Could you design the lower half of a slide-in battery case for a toy drone? 200,000 a year. Datum in mm: case underside z 0, front end y 0, centreline x 0.

The case is 27 wide. A lid meets the tray at z 4.5, and an end cap closes both at y 68.3. It slides on rails 1.2 wide at x ±9.6, into contacts at the front. Inside go a pouch cell, 24 wide and 7 thick, from y 14.3 to 67.3, and ahead of it a circuit board, 23 x 12 x 0.8, underside z 2.3. The board's power socket, 7.8 wide and 3.2 high, faces forward at x -5, a micro-USB socket at x 6.

Plugging in pushes the board backward, and it mustn't reach the cell. The cell warms at 5.4 A. Below the tray the end cap's latch tongue, top z -2.4, runs forward to y 40.9; thumbs must not bend it more than about 3.5°.

The soft cell is the thing to protect. A bulkhead across the tray, from y 13.0 to 13.9, stands between it and the board and takes the push of both plugs. The board sits in a 12.1 mm space between that wall and the front, on stepped ribs that hold it at its height and centre it within 0.1 mm a side.

The tray is moulded in ABS with 0.9 mm walls, which leaves the cell about 1 mm of width in all. It is open above, so the leads can be soldered with everything in place. The front edges are chamfered to lead the case into its tunnel, and two windows serve the sockets.

Eighteen slots, 1.8 mm wide, let air reach the cell. The outermost end at x 8.7, just inside the rails, so they don't catch.

Under the floor runs a thin wedge-shaped rib. The latch tongue meets it along its length at about 3.5° and can't be bent further.

CAD program (CadQuery, mm):

```python
"""Battery tray, drawn where it lies in the drone: the case's underside is at z 15 and its front end at y -6.9."""

import math
import cadquery as cq

THIN_WALL = 0.9
DRAFT = 1.0
TAIL_Y = 62.5
THIN_BOARD = 0.8
PACK_HALF = 13.5
PACK_Z = 15
PACK_CAP = 1.1
PACK_Y, PACK_SEAM, PACK_LEAD, BULKHEAD_Y = -6.9, 19.5, 0.6, 6.1
PACK_VENT, PACK_VENT_X, PACK_VENT_PITCH = (1.8, 14.6), (2, 4.9, 7.8), 16  # slots that cool the cell; they lie between the rails
CELL_Y = 35.4
LATCH_Y = 34
LATCH_Z = (10.6, 12.6)
LATCH_LIFT = 3.5
PACK_BOARD, PACK_BOARD_Z, PACK_BOARD_Y = (23, 12), 17.3, (PACK_Y + THIN_WALL + BULKHEAD_Y) / 2
POWER_X = -5
POWER_H = 3.2
USB_X = 6


def tan(degrees):
    return math.tan(math.radians(degrees))


def block(x0, x1, y0, y1, z0, z1, draft):
    """A block from z0 to z1, narrowing by the draft."""
    by = abs(z1 - z0) * tan(draft)
    return (
        cq.Workplane("XY", origin=((x0 + x1) / 2, (y0 + y1) / 2, z0))
        .rect(x1 - x0, y1 - y0)
        .workplane(offset=z1 - z0)
        .rect(x1 - x0 - 2 * by, y1 - y0 - 2 * by)
        .loft(ruled=True)
    )


def pack_form(w):
    """The battery case's tray, w inside its skin. It is open at the tail, and its nose is chamfered all round."""
    high, half, end = PACK_SEAM - PACK_Z - w, PACK_HALF - w, TAIL_Y - PACK_CAP + w

    def section(lead, y):
        top, bottom = half - lead, half - lead - high * tan(0.6)
        z0, z1 = PACK_SEAM - high + lead, PACK_SEAM + w
        return (
            cq.Sketch()
            .polygon([(-top, z1), (-bottom, z0), (bottom, z0), (top, z1), (-top, z1)])
            .vertices("<Y")
            .fillet(1.6 - w)
            .moved(cq.Location((0, 0, -y)))
        )

    form = (
        cq.Workplane("XZ")
        .placeSketch(
            section(PACK_LEAD - w * 0.3, PACK_Y + w),
            section(0, PACK_Y + 2 * PACK_LEAD + w * 0.35),
            section(0, end),
        )
        .loft(ruled=True)
    )
    return form.intersect(block(-20, 20, PACK_Y + w, 70, PACK_SEAM + w, PACK_SEAM - 10, 0.6))


# the case, with the bulkhead between cell and board
bulkhead = block(-20, 20, BULKHEAD_Y, BULKHEAD_Y + THIN_WALL, PACK_SEAM, PACK_Z, -0.5).intersect(pack_form(THIN_WALL / 2))
tray = pack_form(0).cut(pack_form(THIN_WALL)).union(bulkhead)

# the windows in the case's nose, for the power socket and the USB micro-B socket
top = PACK_BOARD_Z + THIN_BOARD
power_window = (
    cq.Workplane("XY")
    .box(8.2, 3, POWER_H + 0.2, centered=(True, False, False))
    .translate((POWER_X, PACK_Y - 1, top - 0.1))
)
usb_window = (
    cq.Workplane("XY")
    .box(8, 3, 3.1, centered=(True, False, False))
    .edges("|Y")
    .fillet(0.6)
    .translate((USB_X, PACK_Y - 1, top - 0.2))
)
tray = tray.cut(power_window).cut(usb_window)

vents = (
    cq.Workplane("XY", origin=(0, CELL_Y, PACK_SEAM))
    .pushPoints([(way * x, row * PACK_VENT_PITCH) for x in PACK_VENT_X for way in (1, -1) for row in (-1, 0, 1)])
    .slot2D(PACK_VENT[1], PACK_VENT[0], 90)
    .extrude(-10)
)
tray = tray.cut(vents)

root, edge = TAIL_Y - PACK_CAP, PACK_BOARD[0] / 2
for y in (PACK_BOARD_Y - 3.5, PACK_BOARD_Y + 3.5):  # stepped ribs carry the board and keep it central; the bulkhead takes the push of its plugs
    seat = (
        cq.Workplane("XY")
        .box(edge + 0.1, 2, PACK_SEAM + 1 - PACK_BOARD_Z, centered=(False, True, False))
        .translate((0, y, PACK_BOARD_Z))
    )
    rib = block(edge - 2, PACK_HALF - 0.5, y - 0.5, y + 0.5, PACK_Z + 0.6, PACK_SEAM, 0.5).cut(seat)
    tray = tray.union(rib).union(rib.mirror("YZ"))

stop = (
    cq.Workplane("YZ")
    .polyline([
        (LATCH_Y, LATCH_Z[1] + 0.1 + (root - LATCH_Y) * tan(LATCH_LIFT)),
        (root, LATCH_Z[1] + 0.2),
        (root, PACK_Z + 0.5),
        (LATCH_Y, PACK_Z + 0.5),
    ])
    .close()
    .extrude(1, both=True)
    .intersect(block(-0.5, 0.5, LATCH_Y - 1, root + 1, PACK_Z + 0.5, LATCH_Z[1], DRAFT))
)
tray = tray.union(stop)  # the latch bottoms on this rib before it is overbent

result = tray
```
